Two circuit boards in a drone's hull, the flight controller and the radio, each need a cover against dust, stray fields from the motor wiring, and heat.

From the board's centre, in mm: the board is 96 (x) × 72 (y), with M3 fixing holes at x ±43, y −31 and 15. Components fill x ±35.5, y −32 to 16, up to 8 high. The plugs stand in a row at y 29 and must stay free. There is 40 mm of room above the board.

One of the boards hangs on soft dampers, so the cover has to ride on the board and touch nothing else. The air inside the hull is still and warm. We need 40,000 a year.

A metal cover screens the board and, with thermal pads on the hot chips, spreads its heat, and at 40,000 a year a die casting gives walls and fins in one shot. I use A380, tumbled and left bare.

The pocket is 73.6 × 50.6 mm at its mouth and 9 deep, which clears the components. But it leaves 1 mm of air over the tallest and more over the rest: to pass 1 W through 1 mm of still air, a square centimetre of chip would have to be some 380 K hotter than the roof. So each hot chip gets a soft thermal pad of 5 W/mK, 1.5 mm thick and squeezed to 1 under the roof. The same watt then costs about 2 K. Most chips are far lower than 8 mm, so a low hot one first gets an aluminium block of its own length and width, which brings its top up to 8 mm: 7 mm high on a chip 1 mm high, which would otherwise need a pad 12 mm thick, squeezed to 8, and cost 16 K. The block is glued on with 0.1 mm of heat-conducting adhesive of 1 W/mK; glue and block add about 1.4 K, so the watt costs some 3.4 K in all. I don't cast bosses on the roof instead: they would stand in the components' room, and both boards take the same case, while blocks go wherever each board has its hot chips. The roof over the pocket is 2 mm thick. Eleven fins stand on the roof, 7 mm high at 6.6 mm pitch, and all draw in the same direction as the pocket, so the die needs no slides. The whole case is 18 mm high.

A 3 mm flange carries the four screw holes, drilled 3.4 mm in a jig. The case uses the board's own fixing screws and so moves with the board on its dampers. The flange stops at y 20, short of the plugs.

CAD program (CadQuery, mm):

```python
"""Module case."""

import cadquery as cq

CLEAR = {3: 3.4, 4: 4.5, 5: 5.5, 6: 6.6, 8: 9}  # ISO 273, medium
MODULE_BOARD = (96, 72, [(x, y) for x in (-43, 43) for y in (-31, 15)])
MIDDLE = -8  # y of the case's centre line


def level(z):
    """A workplane at height z, centred on the case."""
    return cq.Workplane("XY", origin=(0, MIDDLE, z))


def outline(width, depth, r):
    return cq.Sketch().rect(width, depth).vertices().fillet(r)


def module_case_skin():
    flange = level(0).placeSketch(outline(96, 56, 4)).extrude(3, taper=2)
    body = level(3).placeSketch(outline(77, 54, 4)).extrude(8, taper=3)
    fins = level(11).rarray(6.6, 1, 11, 1).rect(2.4, 48).extrude(7, taper=3)
    return flange.union(body).union(fins)


def module_case_casting():
    cavity = level(0).placeSketch(outline(73.6, 50.6, 2)).extrude(9, taper=3)
    return module_case_skin().cut(cavity)  # thermal pads fill the last 1 mm between the hot chips and the roof


bores = cq.Workplane("XY").pushPoints(MODULE_BOARD[2]).circle(CLEAR[3] / 2).extrude(3)

result = module_case_casting().cut(bores)
```
